The lifting link of a small robot arm has two sides, and this is the one that the shoulder servo drives. Take the shoulder axis as datum, with the link upright. The servo's double-arm horn lies flat against the part; it has pilot holes at radii of 4.5, 6.5, 8.5, 10.5, 12.5 and 14.5 mm, and a centre screw with a 3.8 mm head that is driven from outside. A cross plate, 3 mm thick, has its rear face 6 mm forward of the axis and enters with 4 mm wide tabs centred 25.3 and 51.3 mm up. Two M3 posts to the other side sit 3.5 mm behind the axis, 23.9 and 52.7 mm up. The servo stalls at 0.18 N m. The link swings from 38° back to 100° forward, over a deck 26 mm below the axis. Yearly need: 1,000.

This link side is a flat lever, laser-cut from 3 mm acrylic: 22 mm wide and 67.5 mm long, from 11.5 mm below the axis to 56 mm above it. The foot's corners sweep a radius of at most 16 mm, well clear of the deck at 26 mm.

I screw the horn at 8.5 mm radius. At stall each screw then takes 0.18 / 0.017 = 10.6 N; at 6.5 mm it would be 13.8 N. A 5 mm hole on the axis lets the centre screw go in after the plate is on the servo.

The tab slots are 3.2 x 4.2 mm, 0.2 mm over the nominal tab for the sheet's thickness. They leave 1.9 mm of wall at the front edge, and the upper post hole leaves 1.7 mm at the top. The posts clamp the link together, so the tabs have only the cross plate's loads to carry.

The part in build123d (millimetres):

```python
"""Horn side plate."""

from build123d import *

T = 3  # clear acrylic
TAB = 4
TAB_PLAY = 0.2
M3_HOLE = 3.2
M2_HOLE = 2.2
CORNER_R = 1.5
HORN_HOLES = (4.5, 6.5, 8.5, 10.5, 12.5, 14.5)
HORN_NEAR, HORN_FAR = HORN_HOLES[1:3]
HORN_ACCESS = 5  # for the centre screw
LINK_W, LINK_FOOT, LINK_TOP = 22, -11.5, 56
WRIST_MID = 38.3
WRIST_PLATE_Y = 6
WRIST_TAB_Z = 13
LINK_POSTS = [(-3.5, WRIST_MID - 14.4), (-3.5, WRIST_MID + 14.4)]
SHOULDER_HORN_ANGLE = 55


def horn_holes(radius, angle):
    with BuildSketch() as holes:
        Circle(HORN_ACCESS / 2)
        with PolarLocations(radius, 2, angle):
            Circle(M2_HOLE / 2)
    return holes.sketch


def side_plate_outline():
    with BuildSketch() as outline:
        with Locations((0, LINK_FOOT)):
            Rectangle(LINK_W, LINK_TOP - LINK_FOOT, align=(Align.CENTER, Align.MIN))
        fillet(outline.vertices(), CORNER_R)
        with Locations((WRIST_PLATE_Y + T / 2, WRIST_MID)), GridLocations(0, 2 * WRIST_TAB_Z, 1, 2):
            Rectangle(T + TAB_PLAY, TAB + TAB_PLAY, mode=Mode.SUBTRACT)
        with Locations(*LINK_POSTS):
            Circle(M3_HOLE / 2, mode=Mode.SUBTRACT)
    return outline.sketch


with BuildPart() as plate:
    extrude(side_plate_outline(), amount=T)
    extrude(horn_holes(HORN_FAR, SHOULDER_HORN_ANGLE), amount=T, mode=Mode.SUBTRACT)

result = plate.part
```
